A tracked carrier runs on pairs of free wheels, one either side of a hollow steel side beam 40 mm wide and 60 mm high, with 4 mm walls and a half-round saddle, 28 mm across, cut through its underside. The axle joins such a pair rigidly to the beam. Counting from the beam's middle, each wheel has two 6204 bearings (20 mm bore, 14 mm wide each) side by side from 38 to 66 mm, and its tyre presses at 59 mm. The inner rings must be clamped endways from outside, through a 32 mm opening, and wheels get changed in the field. A kerb can put 2,000 N on one wheel alone. We need 1,200 a year, for mud and rain.

With 2,000 N at 59 mm, the shoulder at 38 mm sees 42 Nm. On a 20 mm journal that is 53 MPa; at the beam's face, 39 mm from the load, the 27.9 mm body has 37 MPa. A plain turned bar in S355 carries this and can be welded to both walls of the beam.

The body is 76 mm long between shoulders and lies in the 28 mm saddle. The journals are 19.98 mm, a hand fit: the load stands still on the inner rings, so they need no press, and a wheel comes off without a puller. Each journal is 27.5 mm long for 28 mm of bearings, so a washer clamps the rings and not the axle's end.

Each end has an M8 thread, 19 mm deep. The drill's point stops about 2 mm short of the shoulder, where the bending stress is greatest.

The model, in OpenSCAD:

```openscad
// Road axle.

$fn = 96;

LEAD = 0.5;  // lead-in chamfer of bores, spigots and shaft ends
PITCH = 1.25;  // coarse thread of the M8 end screws
SLIP = 0.02;
BEARING_BORE = 20;  // 6204
ROAD_X = 59;
ROAD_SEAT = [-21, 7];
ROAD_AXLE_D = 28;
AXLE_FLOAT = 0.5;
END_SCREW = 8;
END_THREAD = 19;
END_DRILL = 24;
eps = 0.01;

shoulder = ROAD_X + ROAD_SEAT[0];
end = ROAD_X + ROAD_SEAT[1] - AXLE_FLOAT;

// A round bar centred on the origin, with a lead-in on each outer corner.
module bar(d, length) {
    r = d / 2;
    h = length / 2;
    rotate_extrude()
        polygon([
            [0, -h], [r - LEAD, -h], [r, -h + LEAD],
            [r, h - LEAD], [r - LEAD, h], [0, h]
        ]);
}

// A blind tapped hole that runs down from z = 0, with its drill's point.
module tapped(size, thread, drill) {
    core = round((size - PITCH) * 10) / 10 / 2;
    rotate_extrude()
        polygon([
            [0, eps], [size / 2, eps], [size / 2, -thread], [core, -thread],
            [core, -drill], [0, -drill - core * tan(20)]
        ]);
}

difference() {
    union() {
        bar(BEARING_BORE - SLIP, 2 * end);
        bar(ROAD_AXLE_D - 0.1, 2 * shoulder);
    }
    for (a = [0, 180])
        rotate([a, 0, 0])
            translate([0, 0, end])
                tapped(END_SCREW, END_THREAD, END_DRILL);
}
```
